Each drive wheel of a small indoor robot needs a gear on its inner side, driven 3:1 by the motor's pinion. The pinion is steel with 23 teeth, module 1.25, 20° pressure angle, at 57.5 mm centres.

Measure z outward from the wheel hub's inner face. The hub offers a round spigot, 26.2 mm across at z = 0 and 27 mm at z = 8. At z = 8 stand three bosses on a 48 mm circle, 120° apart, cored 2.3 mm for 2.9 mm tapping screws. The pinion's teeth cover z = -1 to 8. Fixed screw heads on the motor's bracket pass close behind, so nothing may reach beyond z = -2.

The wheel turns at 40 rpm with up to 2.5 N m. The gear must run quietly without oil, in household dust. We need 2,000 a year.

A 3:1 ratio on 23 teeth gives 69, with a pitch diameter of 86.25 mm. Acetal runs dry and quietly against steel, and at 2,000 a year the teeth can come finished from a mould.

The peak tooth force is 2.5/0.043 = 58 N. Over an 8 mm face that is about 58/(8 × 1.25 × 0.43) = 13 MPa, which is modest for acetal.

A solid disc would sink and warp, so the gear is cored from its inner side. That leaves a 2.5 mm web against the bosses and 2.5 mm of rim under the tooth roots. The core also makes a 5.5 mm deep recess for the screw heads, which therefore stay clear of the bracket.

The bore is 27.3 mm at the web, 0.15 mm clear of the spigot all round. The spigot centres the gear, and the screws, in 3.2 mm holes, only clamp and drive it.

The part in FreeCAD (millimetres):

```python
"""Wheel gear."""

import math
import FreeCAD as App
import Part
from FreeCAD import Vector

WALL = 2.5
CLEAR = {2.9: 3.2, 3: 3.4, 4: 4.5, 5: 5.5}
DRIVE_MODULE, DRIVE_TEETH, DRIVE_FACE = 1.25, (23, 69), 8
HUB_D, HUB_SCREWS_R = 27, 24


def tan(angle):
    return math.tan(math.radians(angle))


def polar(radius, angle):
    return radius * math.cos(math.radians(angle)), radius * math.sin(math.radians(angle))


Z = Vector(0, 0, 1)


def rod(point, way, d, length, draft=0.0):
    """A cylinder from the point along way; with a draft it grows toward its far end."""
    if draft:
        return Part.makeCone(d / 2, d / 2 + length * tan(draft), length, Vector(*point), way)
    return Part.makeCylinder(d / 2, length, Vector(*point), way)


def gear_outline(module, teeth, backlash):
    """Involute teeth of 20 degrees, the first on +x."""
    pitch = module * teeth / 2
    base, root, tip = polar(pitch, 20)[0], pitch - 1.25 * module, pitch + module

    def involute(r):
        a = math.acos(base / r)
        return math.degrees(math.tan(a) - a)

    def half(r):
        return 90 / teeth - math.degrees(backlash / 2 / pitch) + involute(pitch) - involute(r)

    def point(r, side, k):
        x, y = polar(r, 360 * k / teeth + side * half(r))
        return Vector(x, y, 0)

    middle, edges = (root + tip) / 2, []
    for k in range(teeth):
        edges += [
            Part.Arc(point(root, -1, k), point(middle, -1, k), point(tip, -1, k)).toShape(),
            Part.LineSegment(point(tip, -1, k), point(tip, 1, k)).toShape(),
            Part.Arc(point(tip, 1, k), point(middle, 1, k), point(root, 1, k)).toShape(),
            Part.LineSegment(point(root, 1, k), point(root, -1, k + 1)).toShape(),
        ]
    return Part.Face(Part.Wire(edges))


def moulded_gear(module, teeth, width, hub, web=2):
    """An acetal gear, cored from below between hub and rim."""
    rim = module * (teeth / 2 - 1.25) - max(2 * module, 1.8)
    depth = width - web
    gear = gear_outline(module, teeth, 0.12 * module).extrude(Z * width)
    core = Part.makeCone(rim, rim - 0.15, depth).cut(Part.makeCone(hub / 2, hub / 2 + 0.15, depth))
    core = core.makeFillet(0.5, [e for e in core.Edges if e.CenterOfMass.z > depth - 0.01])
    return gear.cut(core)


gear = moulded_gear(DRIVE_MODULE, DRIVE_TEETH[1], DRIVE_FACE, HUB_D + 5, WALL)
gear = gear.cut(rod((0, 0, DRIVE_FACE), -Z, HUB_D + 0.3, DRIVE_FACE, 1))
for k in range(3):
    x, y = polar(HUB_SCREWS_R, 120 * k)
    gear = gear.cut(rod((x, y, -1), Z, CLEAR[2.9], DRIVE_FACE + 2))

result = gear
Part.show(result)
```
